- A liquid-tight liner for the floor of a turning litter drum. It holds 5.7 L of litter under an 8 kg cat, 130 N in all, and should shed stuck clumps as the drum turns over.
- Datum: drum centre, Y along the axis, Z up. The drum's inner face has a radius of 236.7 mm at y = 0. Within 36 mm of x = 0 its end walls lie up to 0.4 mm further out; a guard at one end and an apron at the other cover them there, and end on the pad's brim.
- Its edge grips between that face and a low wall on the floor. The wall's top is at z = -132.5. A bead there, 2 mm high, leaves a 3 mm mouth, with a 5 mm wide groove below it.
- Floor seams up to z = -148 must stay dry.
- Four screw heads stand 10.6 mm above the floor's inside, at x = 8, y = ±44 and ±132. They hold the keel, the floor's middle seam, which has a lip 1.6 mm high from x = -3.5 to 15.
- The owner pulls it out through a 245 mm hole, washes it and presses it back by hand.
- Urine, claws, grit. 30,000 a year.

A liner that seals, folds through a 245 mm hole and flexes to drop clumps has to be soft. I use silicone of 40 Shore A with a 1.2 mm wall, compression moulded in one piece.

The brim tops out at z = -126.5, about 25 mm above the full line and well over the seams. Its lip is 0.6 mm oversize against the drum's face, and the brim slopes inward from there, so litter runs back to the bowl. At x = 0 on the end walls only 0.2 mm of that squeeze is left, so there the seams also rely on the guard and the apron to lead liquid onto the brim.

Below the brim, a barb reaches 1.4 mm behind the bead. It strips from the mould because the silicone gives. To go back in by hand, the edge starts as a 2.3 mm nose for the 3 mm mouth and widens at 30° up to the barb.

Four domes clear the screw heads by 1 mm or more. That holds only without load. The bowl sinks 0.6 to 1.2 mm before it lies on the keel's lip, but the domes are 34 mm wide and the lip 18.5 mm, so their sides can sink 2.2 mm or more, to the floor. A paw also dents so soft a dome. The domes can therefore touch the screw heads, and a trial under load, with grit, must still show that the 1.2 mm wall doesn't wear through there. Two raised lines, 0.5 mm proud, mark 5.7 and 2.9 L.

The model, in CadQuery:

```python
"""Litter pad. A soft, liquid-tight bowl that sags as the drum turns and sheds stuck clumps. Its edge is pressed into the groove between floor and side shells, and pulls out for washing."""

from functools import cache
from math import cos, radians, sin, tan
import cadquery as cq

DRUM_R = 239
DRUM_ARCS = ((950, 5), (260, 22), (62, 88))  # the end walls run on as 2 degree cones, for draft
WALL = 2.3
FAR = 260  # beyond the drum
UPSTAND_Z = -132.5
BEAD_Z, BEAD_OUT = -134.5, WALL + 3  # bead on the floor's low wall, behind which the pad's edge is pressed
KEEL_X = 8
KEEL_SCREWS = (-132, -44, 44, 132)
PAD_R, PAD_DROP, PAD_WALL = 217, 17.5, 1.2  # a barrel about a lower axis; silicone of 40 Shore A
PAD_ARCS = ((930, 5), (245, 22), (55, 87))
PAD_TOP, PAD_LIP, PAD_SQUEEZE = -126.5, 1.5, 0.6  # the brim falls inward from a lip that presses on the side shells
PAD_FOOT, PAD_BARB = -138.5, 1.4  # its edge in the groove
PAD_NOSE, PAD_LEAD = 2.4, 30  # the edge's foot, narrower than the groove's mouth, and the slope from there up to the barb
DOME_R, DOME_H = 20, 9.5  # over the keel's screws
FILL_LINES = (-152, -179)  # most and least litter, 5.7 and 2.9 litres


def polar(r, angle):
    return r * cos(radians(angle)), r * sin(radians(angle))


def profile(radius, arcs, inset):
    """Points (y, r) on a run of tangent arcs, from the crown to the start of the end wall."""
    y, r, start, points = 0, radius - inset, 0, [(0, radius - inset)]
    for size, end in arcs:
        size -= inset
        for slope in (start + (end - start) * k / 6 for k in range(1, 7)):
            points.append((y + polar(size, slope)[1] - polar(size, start)[1], r + polar(size, slope)[0] - polar(size, start)[0]))
        (y, r), start = points[-1], end
    return points


def crown(y, radius=DRUM_R, arcs=DRUM_ARCS, inset=0):
    """The barrel's radius this far from the middle."""
    points = profile(radius, arcs, inset)
    (y0, r0), (y1, r1) = next(pair for pair in zip(points, points[1:]) if pair[1][0] > abs(y))
    return r0 + (r1 - r0) * (abs(y) - y0) / (y1 - y0)


@cache
def barrel(inset=0, radius=DRUM_R, arcs=DRUM_ARCS, drop=0):
    """The drum's solid body, so far inside its skin."""
    points, slope = profile(radius, arcs, inset), arcs[-1][1]
    tip = points[-1][0] + points[-1][1] / tan(radians(slope))
    along, down = polar(1, slope)
    return (
        cq.Workplane(cq.Plane(origin=(0, 0, -drop), xDir=(0, 1, 0), normal=(-1, 0, 0)))
        .spline([(-y, r) for y, r in points[:0:-1]] + points, tangents=[(along, down), (along, -down)], scale=False)
        .lineTo(tip, 0)
        .lineTo(-tip, 0)
        .close()
        .revolve(360, (0, 0, 0), (1, 0, 0))
    )


def bowl(inset=0):
    """The pad's solid body."""
    return barrel(inset, PAD_R, PAD_ARCS, PAD_DROP)


def layer(z0, z1):
    """All between two heights."""
    return cq.Workplane("XY", origin=(0, 0, z0)).box(2 * FAR, 2 * FAR, z1 - z0, centered=(True, True, False))


def level(body, z):
    """A body's outline at this height."""
    cut = body.val().intersect(cq.Face.makePlane(2 * FAR, 2 * FAR, (0, 0, z), (0, 0, 1)))
    return cut.Faces()[0].outerWire()


def funnel():
    """The room over the pad's brim, which falls from the wall to the bowl."""
    outlines = [level(bowl(PAD_WALL + 1), UPSTAND_Z + 1), level(barrel(WALL - 0.3), PAD_TOP + 0.3)]
    return cq.Workplane(obj=cq.Solid.makeLoft(outlines, True))


def lead_in():
    """The room under the pad's barb, whose slope leads it past the floor's bead."""
    outlines = [level(barrel(WALL + PAD_NOSE + (z - PAD_FOOT) * tan(radians(PAD_LEAD))), z) for z in (PAD_FOOT - 1, BEAD_Z + 1)]
    return cq.Workplane(obj=cq.Solid.makeLoft(outlines, True))


def ledge(a, b, z):
    """The flat ring between the outlines of two bodies that end at this height."""
    end = cq.selectors.NearestToPointSelector((0, 0, z))
    inner, outer = sorted((body.faces(end).val() for body in (a, b)), key=lambda face: face.Area())
    return cq.Face.makeFromWires(outer.outerWire(), [inner.outerWire()])


fall, lead = funnel(), lead_in()
domes = [(KEEL_X, y, DOME_H - DOME_R - PAD_DROP - crown(y, PAD_R, PAD_ARCS)) for y in KEEL_SCREWS]

# The pad's skin is that of a row of bodies, from the bowl's inside over the brim to its underside,
# with a flat ledge from each to the next
bodies, ledges = [], []

# Bowl's inside, with a step at each fill line
low = -FAR
for z in sorted(FILL_LINES):
    bodies += [layer(low, z - 0.75).intersect(bowl(PAD_WALL)), layer(z - 0.75, z + 0.75).intersect(bowl(PAD_WALL + 0.5))]
    ledges += [z - 0.75, z + 0.75]
    low = z + 0.75
bodies[0] = bodies[0].cut(cq.Workplane("XY").pushPoints(domes).sphere(DOME_R + PAD_WALL))
bodies.append(layer(low, PAD_TOP - PAD_LIP).intersect(bowl(PAD_WALL)).union(fall).intersect(layer(-FAR, PAD_TOP)))

# Brim with its lip, neck and barb
bodies += [
    layer(PAD_TOP - PAD_LIP, PAD_TOP).intersect(barrel(WALL - PAD_SQUEEZE)),
    layer(PAD_FOOT, PAD_TOP - PAD_LIP).intersect(barrel(WALL + 0.1)),
    layer(PAD_FOOT - 0.5, BEAD_Z + 0.5).intersect(barrel(BEAD_OUT + PAD_BARB)).union(lead).intersect(layer(PAD_FOOT, BEAD_Z)),
    layer(BEAD_Z, UPSTAND_Z).intersect(barrel(BEAD_OUT)),
]
ledges += [PAD_TOP, PAD_TOP - PAD_LIP, PAD_FOOT, BEAD_Z, UPSTAND_Z]

# Bowl's underside
bodies.append(layer(-FAR, UPSTAND_Z).intersect(bowl()).cut(cq.Workplane("XY").pushPoints(domes).sphere(DOME_R)))

skin = [face for body in bodies for face in body.faces("not %PLANE").vals()]
skin += [ledge(a, b, z) for a, b, z in zip(bodies, bodies[1:], ledges)]

result = cq.Workplane(obj=cq.Solid.makeSolid(cq.Shell.makeShell(skin)))
```
